A belt drives the roller brush of a panel-washing robot, and this part carries the motor and moves 3 mm either way to tension it. It lies flat on the head's arm. From the brush axis (x rearward, z up), the motor sits at x 130 with a 32 mm pilot and four M5 screws on a 44 mm circle, in a 58 mm wide fork of the arm. The 12 mm brush shaft passes at the origin. Four fixed M5 studs at x 45 and 110, z ±30, clamp the part down. Keys for two fixed screws must pass at x 91, z ±26. A jack-screw lug, 14 x 30 mm, is held by M3 screws at x 165, z 19 and 27.5. A belt cover, 214 x 84 mm with round ends, needs its back closed. The motor weighs 1.8 kg and the belt pulls 262 N at peak torque. Spray reaches it; 400 a year.

Flat on the arm, the part needs little strength of its own. The motor's screws lie 31 mm apart in a 58 mm fork, so the plate is unsupported over a strip about 13 mm wide above and below them, and at the fork's open end. A 3 mm plate of 5052-H32 does, laser-cut and powder-coated, and takes the lug's M3 threads directly.

The outline repeats the belt cover's 214 x 84 mm with round ends and so closes its back. One corner at the motor end is left square, because the lug would hang over a round one.

All that stays still while the plate moves gets a slot 6 mm longer than its width: 5.5 mm wide for the four studs, 7 mm for the two keys and 16 mm for the brush shaft, which keeps 2 mm round it at either end of travel. The motor's own holes are round, with a 32.2 mm hole to centre its pilot. That hole and the M3 threads are masked from the powder: a coat 0.06 to 0.1 mm thick would narrow the hole to 32.0 to 32.08 mm, and the pilot might not go in.

The part in FreeCAD (millimetres):

```python
"""Motor slide. Carries the brush motor and closes the back of the belt cover.

Drawn lying down, with the brush axis at the origin: x points rearward, y up (the brief's z), and z out from the arm.
"""

import math
import FreeCAD as App
import Part
from FreeCAD import Vector

CLEAR = {3: 3.4, 4: 4.5, 5: 5.5, 6: 6.6, 8: 9, 10: 11}  # ISO 273 medium
PILOT_D = 32
MOTOR_PCD = 44
SHAFT_D = 12
BRUSH_X = -232
BELT_SPAN = 130
ARM_R = 42
CLAMP_X = -141
CLAMP_Z = 26
KEY_HOLE = 7
SLIDE_T, SLIDE_TRAVEL, SLIDE_PILLARS = 3, 3, [(x, z) for x in (45, 110) for z in (-30, 30)]
LUG_AT = (165, 27)
LUG_SCREWS = (-8, 0.5)
SIDES = (-1, 1)


def bolt_circle(d, count=4):
    return [(d / 2 * math.cos(a), d / 2 * math.sin(a)) for a in [math.tau * (k + 0.5) / count for k in range(count)]]


def hole(x, y, r):
    return Part.makeCylinder(r, SLIDE_T + 2, Vector(x, y, -1))


def slot(x, y, width):
    r = width / 2
    x0, x1 = x - SLIDE_TRAVEL, x + SLIDE_TRAVEL
    wire = Part.Wire([
        Part.makeLine(Vector(x0, y - r, -1), Vector(x1, y - r, -1)),
        Part.Arc(Vector(x1, y - r, -1), Vector(x1 + r, y, -1), Vector(x1, y + r, -1)).toShape(),
        Part.makeLine(Vector(x1, y + r, -1), Vector(x0, y + r, -1)),
        Part.Arc(Vector(x0, y + r, -1), Vector(x0 - r, y, -1), Vector(x0, y - r, -1)).toShape(),
    ])
    return Part.Face(wire).extrude(Vector(0, 0, SLIDE_T + 2))


ARM_CLAMPS = [(CLAMP_X - BRUSH_X, s * CLAMP_Z) for s in SIDES]

# Round at both ends, with one square corner eased by a 2 mm radius
right = BELT_SPAN + ARM_R
corner_r = 2
bulge = corner_r * (1 - math.sqrt(0.5))
outline = Part.Wire([
    Part.makeLine(Vector(0, -ARM_R, 0), Vector(BELT_SPAN, -ARM_R, 0)),
    Part.Arc(
        Vector(BELT_SPAN, -ARM_R, 0),
        Vector(BELT_SPAN + ARM_R * math.sqrt(0.5), -ARM_R * math.sqrt(0.5), 0),
        Vector(right, 0, 0),
    ).toShape(),
    Part.makeLine(Vector(right, 0, 0), Vector(right, ARM_R - corner_r, 0)),
    Part.Arc(
        Vector(right, ARM_R - corner_r, 0),
        Vector(right - bulge, ARM_R - bulge, 0),
        Vector(right - corner_r, ARM_R, 0),
    ).toShape(),
    Part.makeLine(Vector(right - corner_r, ARM_R, 0), Vector(0, ARM_R, 0)),
    Part.Arc(Vector(0, ARM_R, 0), Vector(-ARM_R, 0, 0), Vector(0, -ARM_R, 0)).toShape(),
])
slide = Part.Face(outline).extrude(Vector(0, 0, SLIDE_T))

cuts = [hole(BELT_SPAN, 0, PILOT_D / 2 + 0.1)]
cuts += [hole(BELT_SPAN + x, y, CLEAR[5] / 2) for x, y in bolt_circle(MOTOR_PCD)]
cuts.append(slot(0, 0, SHAFT_D + 4))
cuts += [slot(x, y, CLEAR[5]) for x, y in SLIDE_PILLARS]
cuts += [slot(x, y, KEY_HOLE) for x, y in ARM_CLAMPS]
cuts += [hole(LUG_AT[0], LUG_AT[1] + v, 3 / 2) for v in LUG_SCREWS]

result = slide.cut(cuts)
Part.show(result)
```
